Two of these, joined at mid-height, form the flat vacuum housing of a gate valve with a 100 mm port; 2,000 are needed a year. Measured from the port axis and the mid-plane, the channel inside is 135 mm wide and 22 mm high, and runs from an end wall whose outer face is at 71 mm to a neck flange at -224.9 mm. A port spigot of 113.8 mm diameter passes through the wide wall and ends level with its inside. With all play taken up, rollers run on the wide walls out to 64.5 mm from the centre line, and on the narrow walls between 3.5 and 8.3 mm from the mid-plane. Outside air presses with 1 bar, stiffeners leave spans of about 71 mm, and the port flanges need all the room beyond 15 mm from the mid-plane.

The housing must be leak-tight, weldable and flat where rollers run, so I choose 304 sheet, laser-cut and bent into a shallow trough. At 2.5 mm thick, a 71 mm span carries 0.75 × 0.1 × 71²/2.5² = 60 MPa, well within 304. The outside is then 13.5 mm from the mid-plane, inside the 15 mm allowed.

The inside bend radius is one thickness, 2.5 mm. That leaves the wide wall flat to 65 mm from the centre line and the narrow wall flat to 8.5 mm from the mid-plane, just beyond both roller tracks. Each leg ends at the mid-plane, which puts the seam at the middle of the narrow sides, clear of the rollers.

The port hole is 114 mm, a gap of 0.1 mm all round the spigot for welding from inside. The shell is 295.9 mm long and both ends are cut square to meet the end wall and neck flange.

The model, in CadQuery:

```python
"""Half shell."""

import cadquery as cq

SEAT_D = 114
BODY_W, BODY_H, BODY_END = 140, 27, 71
WALL, BEND_R = 2.5, 2.5
INSIDE_W, INSIDE_H = BODY_W - 2 * WALL, BODY_H - 2 * WALL
BONNET_X = -250
BONNET_T = 13.5
NECK_FLANGE_T = 10.5
LAND_H = 0.3
COPPER_T = 0.8
LAND_X = BONNET_X + BONNET_T + COPPER_T
SHELL_X = LAND_X + LAND_H + NECK_FLANGE_T

inside = (
    cq.Workplane("XY", origin=(SHELL_X, 0, -INSIDE_H / 2))
    .box(BODY_END - SHELL_X, INSIDE_W, INSIDE_H / 2, centered=(False, True, False))
    .faces("<Z")
    .edges("|X")
    .fillet(BEND_R)
)

result = (
    cq.Workplane("XY", origin=(SHELL_X, 0, -BODY_H / 2))
    .box(BODY_END - SHELL_X, BODY_W, BODY_H / 2, centered=(False, True, False))
    .faces("<Z")
    .edges("|X")
    .fillet(BEND_R + WALL)
    .cut(inside)
    .faces("<Z")
    .workplane(origin=(0, 0, 0))
    .hole(SEAT_D)
)
```
